In a laser printer, this wall divides the marking chamber from the electronics behind it. 150 a year.

Datum: x from the machine's middle, y rearward from its front, z up from the station plate's top.

- Below: station plate, y 120 to 127.9; M3 threads at x -70, 0, 60, y 124.
- Above: deck underside at z 135; M3 threads at x -60, 20, y 150.
- Left: cover at x -86.8, not touched.
- Right: foam, free face at x 73.4, y 137 to 147, and below z 4 forward to y 120, to be squeezed by about 2 mm.
- Two window magnets with M3 studs at x 63, z 20.5 and 116.5, seated at y 139.8; 4 N each.
- Two window tongues, 1.5 thick, pass at z 44.5 and 92.5, sweeping x 55 to 68.
- A switch bracket behind, on M3 studs at x 37, z 54.5 and 82.5. Fingers must not reach its levers, about 11 mm behind the magnets' seat.
- Stray laser light must be absorbed.

The wall must close four sides at once but carries only 8 N of magnet pull, so 1.21 mm DC01 sheet is enough, laser cut and bent.

A Z section gives a foot on the station plate and a flange under the deck, each with its screws. On the left the edge stops at x -86.5, 0.3 mm from the cover. On the right a cut edge would bite into the foam, so a wing is bent back there: it reaches y 152 and presents a flat face at x 75.5. The foot runs out to the same line, so the seal continues at the bottom. Reliefs of about 3 mm separate the wing from foot and flange.

Each tongue gets a slot of 19 x 4 mm. That leaves 1.2 mm above and below the tongue, and is too low for a finger. Matt black powder absorbs the stray light.

The model, in FreeCAD:

```python
"""Chamber wall. Shuts the marking chamber off from the electrics, and keeps fingers off the window's switches. The side seal bears on its wing."""

import FreeCAD as App
import Part
from FreeCAD import Vector

X = Vector(1, 0, 0)
Y = Vector(0, 1, 0)
Z = Vector(0, 0, 1)
SHEET = 1.21
PLATE = 7.94
GAP = 0.3  # between covers
CLEAR = {1.6: 2, 2: 2.4, 3: 3.4, 4: 4.5, 5: 5.5, 5.5: 6}
WIDTH = 176
HALF = WIDTH / 2
INNER = HALF - SHEET
FLANGE = 15
WINDOW_Z = 286.5
WALL_Y = 141
WALL_WING = 11
MAGNETS_AT = [(63, z) for z in (WINDOW_Z - 48, WINDOW_Z + 48)]
TONGUE_Z = 24
TONGUE_SLOT_X, TONGUE_SLOT_H = (50.5, 69.5), 4  # too narrow for a finger
SWITCH_X = 49
SWITCH_FOOT, SWITCH_BRACKET_H = 18, 40
CHAMBER_X = (GAP - INNER, 75.5)
DECK_Z = 353
STATION_Y = 120
STATION_TOP = 218
STATION_MID = STATION_Y + PLATE / 2


def both(size, about=0.0):
    return about - size / 2, about + size / 2


# Each point is the middle of the face that bears on the work
WALL_LOWER = [Vector(x, STATION_MID, STATION_TOP + SHEET) for x in (-70, 0, 60)]
WALL_UPPER = [Vector(x, WALL_Y + 9, DECK_Z - SHEET) for x in (-60, 20)]
SWITCH_STUDS = [Vector(SWITCH_X - SWITCH_FOOT + 6, WALL_Y - SHEET, z) for z in both(SWITCH_BRACKET_H - 12, WINDOW_Z)]


def outline(points, radii):
    """A face with square corners, each rounded to its radius."""
    corners = []
    for i, (p, r) in enumerate(zip(points, radii)):
        back = (points[i - 1] - p).normalize()
        ahead = (points[(i + 1) % len(points)] - p).normalize()
        corners.append((p + back * r, p + ahead * r, p + (back + ahead) * r))
    edges = []
    for i, (start, end, centre) in enumerate(corners):
        edges.append(Part.LineSegment(corners[i - 1][1], start).toShape())
        if radii[i]:
            middle = centre + (points[i] - centre).normalize() * radii[i]
            edges.append(Part.Arc(start, middle, end).toShape())
    return Part.Face(Part.Wire(edges))


def span(u, v, y, radius):
    """A rectangle from u[0] to u[1] and from v[0] to v[1]."""
    points = [Vector(u[0], y, v[0]), Vector(u[1], y, v[0]), Vector(u[1], y, v[1]), Vector(u[0], y, v[1])]
    return outline(points, [radius] * 4)


def folded(path, t, normal):
    """Section of a sheet with square bends: path is one face, and the metal lies to its left. The inside radius is one thickness."""
    ways = [(b - a).normalize() for a, b in zip(path, path[1:])]
    lefts = [normal.cross(w) for w in ways]
    shifts = [lefts[0], *(a + b for a, b in zip(lefts, lefts[1:])), lefts[-1]]
    far = [p + s * t for p, s in zip(path, shifts)]
    near_radii, far_radii = [0], [0]
    for a, b in zip(ways, ways[1:]):
        to_left = a.cross(b).dot(normal) > 0
        near_radii.append(2 * t if to_left else t)
        far_radii.append(t if to_left else 2 * t)
    near_radii.append(0)
    far_radii.append(0)
    return outline(path + far[::-1], near_radii + far_radii[::-1])


def drill(points, way, datum, d, start, end):
    """A hole on each axis of a row, between two depths under its heads."""
    return [Part.makeCylinder(d / 2, end - start, p - datum - way * start, way * -1) for p in points]


datum, height, (left, right), relief = Vector(0, 0, STATION_TOP), DECK_Z - STATION_TOP, CHAMBER_X, 2.5 * SHEET

section = folded([
    Vector(left, STATION_Y, 0),
    Vector(left, WALL_Y, 0),
    Vector(left, WALL_Y, height - SHEET),
    Vector(left, WALL_Y + FLANGE, height - SHEET),
], SHEET, X)
wall = section.extrude(X * (right - relief - left))

# the foot runs on to the seal
foot = Part.makeBox(right, WALL_Y - relief - STATION_Y, SHEET, Vector(0, STATION_Y, 0))

wing = folded([
    Vector(0, WALL_Y - SHEET, relief),
    Vector(right, WALL_Y - SHEET, relief),
    Vector(right, WALL_Y + WALL_WING, relief),
], SHEET, Z).extrude(Z * (height - 2 * relief))

wall = wall.fuse(foot).removeSplitter()
wall = wall.fuse(wing).removeSplitter()

cuts = [Part.makeCylinder(CLEAR[3] / 2, SHEET + 2, Vector(x, WALL_Y + 1, z - STATION_TOP), Y * -1) for x, z in MAGNETS_AT]
for z in both(2 * TONGUE_Z, WINDOW_Z - STATION_TOP):
    slot = span(TONGUE_SLOT_X, both(TONGUE_SLOT_H, z), WALL_Y + 1, 0.6)
    cuts.append(slot.extrude(Y * -(SHEET + 2)))
cuts += drill(WALL_LOWER, Z, datum, CLEAR[3], -1, 6)
cuts += drill(WALL_UPPER, Z * -1, datum, CLEAR[3], -1, 6)
cuts += drill(SWITCH_STUDS, Y * -1, datum, 3, -1, 8)

result = wall.cut(cuts).removeSplitter()
Part.show(result)
```
